This is the body of an ice screw: it cuts into ice, holds there and carries the head. Heights run from the cutting tip.

- **Hanger:** a ring 3 mm thick, bore 17.6 mm, put on from the head end. It spins freely between a stop on your part at 172.9 mm and the drive collar at 176.5 mm.
- **Drive collar:** 10 mm long, bore 16.48 mm with a 0.2 mm lead-in, pressed on against a shoulder at 176.5 mm.
- **Rim ring:** its tongue, 1.1 mm wide and 15.7 mm inside, is swaged into your part from 186.5 mm up. The ring ends at 190 mm in a 45° mouth, 17.8 mm wide.

Loads: 10 kN across at the hanger; 5 kN outward, which prying raises to 7.9 kN at the tongue; 11.8 N m from the drive collar. It must start under a 120 N push, sink 150 mm in 30 turns and release its ice core. Wet, down to −30 °C. Keep it light. 10,000 a year.

Light and strong in bending means a thin steel tube: 42CrMo4, turned from drawn tube, hardened to 44 HRC and nickel plated. The shank is 16.5 mm outside with a 1 mm wall.

Four teeth cut a ring from 14 to 16.9 mm, so the hole clears the 16.6 mm thread root. Behind 15 mm the bore opens to 14.5 mm and frees the core. A 6 mm pitch gives 150 mm in 25 turns. The thread's flank toward the head slopes at 40° to spread an outward pull into the ice.

A 19.2 mm collar stops the hanger, which turns on a 17.3 mm journal, 3.6 mm long. Behind it the 16.5 mm spigot leaves a shoulder for the drive collar. Everything there passes the hanger's bore.

The groove is 15.7 mm across and 1.5 mm wide, so the tongue drops in with room. The 0.6 mm wall under it carries 7,900 N/28.5 mm² = 277 MPa if evenly loaded. Prying loads one side, though. At worst the whole pull sits at one point of the tongue, 8.05 mm off the axis, and bending adds 7,900 N × 8.05 mm/103.5 mm³ = 614 MPa. That makes 891 MPa against a yield of about 1,200 MPa at 44 HRC, but only if the tube's whole section shares the load, and so close to the tongue it doesn't. The tongue also pulls 0.5 mm outside the middle of the wall. Even with the pull spread evenly, a wall that took this bending alone would see a further 277 MPa × 6 × 0.5 mm/0.6 mm = 1,385 MPa at its surface. The lip beyond the groove takes a share, but how much is open. So the wall isn't proven: pull finished screws outward at the hanger, to 5 kN and on to breaking, and make no series until they hold.

The part in CadQuery (millimetres):

```python
"""Tube."""

from math import asin, atan2, cos, hypot, radians, sin, tan
import cadquery as cq

LENGTH, TUBE_L, SHANK_D = 190, 189, 16.5  # the tube ends inside the rim
BORE, CORE_D, CORE_L = 14.5, 14, 15  # the teeth cut the core narrower than the reamed bore behind them
PITCH, CREST_D, ROOT_D, CREST_W = 6, 19.2, 16.6, 0.3
TIP_D = 16.9  # the thread's root rises to this over the teeth, so that all of them cut a hole wider than root and shank
TIP_FLANK, HEAD_FLANK = 15, 40  # reverse thread: the sloping flank faces the head
CREST_Z, CREST_ANGLE = 6.2, 125  # a point of the crest
THREAD_FROM, RUN_IN, THREAD_TO, RUN_OUT = 5.5, 2.5, 100, 4
TEETH, TOOTH_DEPTH, GULLET_R = 4, 10.3, 2
TOOTH_BEVEL, TOOTH_RAKE = 15, 12  # the front face leans inward and forward
GULLET_FLOOR = 1.5  # each gullet is cut this far from the axis
COLLAR_Z, COLLAR_W, COLLAR_CONE, COLLAR_BLEND = 172.9, 2.2, 40, 3  # the front collar is as high as the crests
JOURNAL_D, JOURNAL_W, JOURNAL_R = 17.3, 3.6, 0.5  # the hanger's seat
SPIGOT_D, SPIGOT_R, SPIGOT_LEAD = 16.5, 0.2, 0.15  # hanger, drive collar and rim ring go on over this end
GROOVE_D, GROOVE_W, GROOVE_TO = 15.7, 1.5, 187.7  # the rim ring is swaged into it
HEAD_Z = COLLAR_Z + JOURNAL_W
MOUTH_D = 17.8
CONE_Z = COLLAR_Z - COLLAR_W - (CREST_D - SHANK_D) / 2 / tan(radians(COLLAR_CONE))
CRESTS = [(TIP_D, THREAD_FROM, 0), (CREST_D, THREAD_FROM + RUN_IN, 0), (CREST_D, THREAD_TO - RUN_OUT, 0), (SHANK_D, THREAD_TO, 0)]
COLLAR = [(SHANK_D, CONE_Z, COLLAR_BLEND), (CREST_D, COLLAR_Z - COLLAR_W, 0), (CREST_D, COLLAR_Z, 0)]
JOURNAL = [(JOURNAL_D, COLLAR_Z, JOURNAL_R), (JOURNAL_D, HEAD_Z, 0), (SPIGOT_D, HEAD_Z, SPIGOT_R)]
GROOVE = [(SPIGOT_D, GROOVE_TO - GROOVE_W, 0), (GROOVE_D, GROOVE_TO - GROOVE_W, 0), (GROOVE_D, GROOVE_TO, 0), (SPIGOT_D, GROOVE_TO, 0)]
TUBE_MOUTH_D = MOUTH_D - 2 * (LENGTH - TUBE_L)  # one cone runs through the tube's end and the rim ring
TUBE_END = [(SPIGOT_D, TUBE_L - SPIGOT_LEAD, 0), (SPIGOT_D - 2 * SPIGOT_LEAD, TUBE_L, 0), (TUBE_MOUTH_D, TUBE_L, 0)]


def runs(wheels):
    """The straight runs of a line led round circles (x, y, r; r < 0 turns right): start and end of each."""
    found = []
    for (x0, y0, r0), (x1, y1, r1) in zip(wheels, wheels[1:]):
        heading = atan2(y1 - y0, x1 - x0) - asin((r1 - r0) / hypot(x1 - x0, y1 - y0))
        side = cq.Vector(sin(heading), -cos(heading))
        found.append((cq.Vector(x0, y0) + side * r0, cq.Vector(x1, y1) + side * r1))
    return found


def gullet():
    """The gap between two teeth, seen from outside: down the front face, round the root and up the next tooth's back."""
    bevel, rake = radians(TOOTH_BEVEL), radians(TOOTH_RAKE)
    point, next_point = TIP_D / 2 * sin(bevel), -TIP_D / 2 * cos(bevel)
    z = TOOTH_DEPTH - GULLET_R
    return [(point, 0, 0), (point + z * tan(rake) - GULLET_R / cos(rake), z, GULLET_R), (next_point, 0, 0)]


def turned(corners):
    """The line through such corners, with the radius along x and the height along y."""
    points = [cq.Vector(d / 2, z) for d, z, _ in corners]
    line = cq.Workplane("XZ").moveTo(points[0].x, points[0].y)
    for before, corner, after, (*_, r) in zip(points, points[1:], points[2:], corners[1:]):
        if r:
            back, on = (before - corner).normalized(), (after - corner).normalized()
            trim = r / tan(back.getAngle(on) / 2)
            start, end = corner + back * trim, corner + on * trim
            line = line.lineTo(start.x, start.y).tangentArcPoint((end.x, end.y), relative=False)
        else:
            line = line.lineTo(corner.x, corner.y)
    return line.lineTo(points[-1].x, points[-1].y)


# one turn of the thread's groove
depth, land = (CREST_D - ROOT_D) / 2, CREST_W / 2
low, high = tan(radians(HEAD_FLANK)), tan(radians(TIP_FLANK))
section = [
    (ROOT_D / 2, land + depth * low),
    (CREST_D / 2 + 0.1, land - 0.1 * low),
    (CREST_D / 2 + 0.1, PITCH - land + 0.1 * high),
    (ROOT_D / 2, PITCH - land - depth * high),
]
helices = [cq.Wire.makeHelix(PITCH, PITCH, r, center=cq.Vector(0, 0, z)).Edges()[0] for r, z in section]
flanks = [cq.Face.makeRuledSurface(a, b) for a, b in zip(helices, helices[1:] + helices[:1])]
ends = [
    cq.Face.makeFromWires(cq.Wire.makePolygon([cq.Vector(r, 0, z + rise) for r, z in section], close=True))
    for rise in (0, PITCH)
]
turn = cq.Solid.makeSolid(cq.Shell.makeShell(flanks + ends))

# turned wall
tube = (
    turned(CRESTS + COLLAR + JOURNAL + GROOVE + TUBE_END)
    .lineTo(BORE / 2, LENGTH - (MOUTH_D - BORE) / 2)
    .lineTo(BORE / 2, CORE_L)
    .lineTo(CORE_D / 2, CORE_L)
    .lineTo(CORE_D / 2, THREAD_FROM)
    .close()
    .revolve(360, (0, 0, 0), (0, 1, 0))
)
turns = [
    turn.moved(cq.Location((0, 0, CREST_Z + k * PITCH), (0, 0, 1), CREST_ANGLE))
    for k in range(-2, int(THREAD_TO / PITCH) - 1)
]
tube = tube.cut(cq.Workplane("XY").newObject(turns), tol=1e-5)

# the ring that the teeth are cut from
ring = (
    cq.Workplane("XZ")
    .polyline([(CORE_D / 2, 0), (TIP_D / 2, 0), (TIP_D / 2, THREAD_FROM), (SHANK_D / 2, CORE_L), (CORE_D / 2, CORE_L)])
    .close()
    .revolve(360, (0, 0, 0), (0, 1, 0))
)
tube = tube.union(ring)

# gullets
(front, front_end), (back_start, back) = runs(gullet())
gap = (
    cq.Workplane("YZ", origin=(GULLET_FLOOR, 0, 0))
    .moveTo(front.x * 2, -1)
    .lineTo(front.x, front.y)
    .lineTo(front_end.x, front_end.y)
    .tangentArcPoint((back_start.x, back_start.y), relative=False)
    .lineTo(back.x, back.y)
    .lineTo(back.x * 2, -1)
    .close()
    .extrude(CREST_D / 2)
)
for k in range(TEETH):
    tube = tube.cut(gap.rotate((0, 0, 0), (0, 0, 1), 360 * k / TEETH))

result = tube
```
